Design the cheek that ties a chain's grip to a lift carriage. Two face each other across the chain, 24 mm apart, with a toothed plate 69 mm long packed between them. From the line of the chain's pins, two M6 screws cross the pack 19 mm behind it, and two 6 mm spring pins cross 11 mm in front of it to keep the chain in. Both pairs are 40 mm apart along the chain. An M10 draw bolt runs parallel to the chain through each cheek, level with the pin line and 13 mm from the inner face, and rubbery pads 25 mm across press on both ends of the cheek. The pair passes up to 1.5 kN, up or down, in a hard stop. It rides on the moving carriage, so weight counts. The yearly need is 400.

The draw bolt decides the thickness. Its 10.5 mm hole, 13 mm from the inner face, needs metal on both sides, and the pad wants a seat 25 mm across. Flat bar of 60 x 25 mm leaves 6.7 mm outside the hole and seats almost the whole pad. Sawn to 70 mm, it covers the toothed plate.

In aluminium 6061-T6 the block weighs 0.26 kg, against 0.75 kg in steel. The load is mild: 750 N on a pad's 404 mm² is 1.9 MPa.

One screw hole is countersunk and the other is tapped M6. Turned over, the same piece then makes the opposite cheek, each screw finds a thread, and no nuts are needed. The spring pins grip in plain 6 mm holes, which pass the draw bolt's hole with 2.7 mm of wall. All holes are drilled in a jig.

CAD program (FreeCAD, mm):

```python
"""Claw jaw."""

import FreeCAD as App
import Part
from FreeCAD import Vector

CLEAR = {3: 3.4, 4: 4.5, 5: 5.5, 6: 6.6, 8: 9, 10: 11, 12: 13}  # ISO 273 clearance holes
SINK_D = 13.5
CLAW_L, CLAW_T, CLAW_BACK, CLAW_GAP, CLAW_SCREW = 70, 8, 30, 8, (19, 20)
KEEPER_D = 6
JAW_T = 25
DRAW_Y = 25
DRAW_HOLE = 10.5


def both(half):
    return -half, half


KEEPERS = [(CLAW_GAP + KEEPER_D / 2, z) for z in both(CLAW_SCREW[1])]
CLAW_HOLES = [(-CLAW_SCREW[0], z) for z in both(CLAW_SCREW[1])]


def claw_screw_holes(t):
    """A countersunk and a tapped hole, so that two like cheeks screw to each other, and the keeper pins' holes."""
    (x, z), tapped = CLAW_HOLES
    along_y = Vector(0, 1, 0)
    tools = [Part.makeCylinder(6 / 2, t, Vector(tapped[0], 0, tapped[1]), along_y)]
    tools += [Part.makeCylinder(KEEPER_D / 2, t, Vector(u, 0, v), along_y) for u, v in KEEPERS]
    sink_depth = (SINK_D - CLEAR[6]) / 2  # 90 degree countersink
    screw = Part.makeCylinder(CLEAR[6] / 2, t, Vector(x, 0, z), along_y)
    sink = Part.makeCone(CLEAR[6] / 2, SINK_D / 2, sink_depth, Vector(x, t - sink_depth, z), along_y)
    tools.append(screw.fuse(sink))
    return tools


part = Part.makeBox(2 * CLAW_BACK, JAW_T, CLAW_L, Vector(-CLAW_BACK, 0, -CLAW_L / 2))
draw_hole = Part.makeCylinder(DRAW_HOLE / 2, CLAW_L, Vector(0, DRAW_Y - 1.5 * CLAW_T, -CLAW_L / 2))
for tool in claw_screw_holes(JAW_T) + [draw_hole]:
    part = part.cut(tool)

result = part.removeSplitter()
Part.show(result)
```
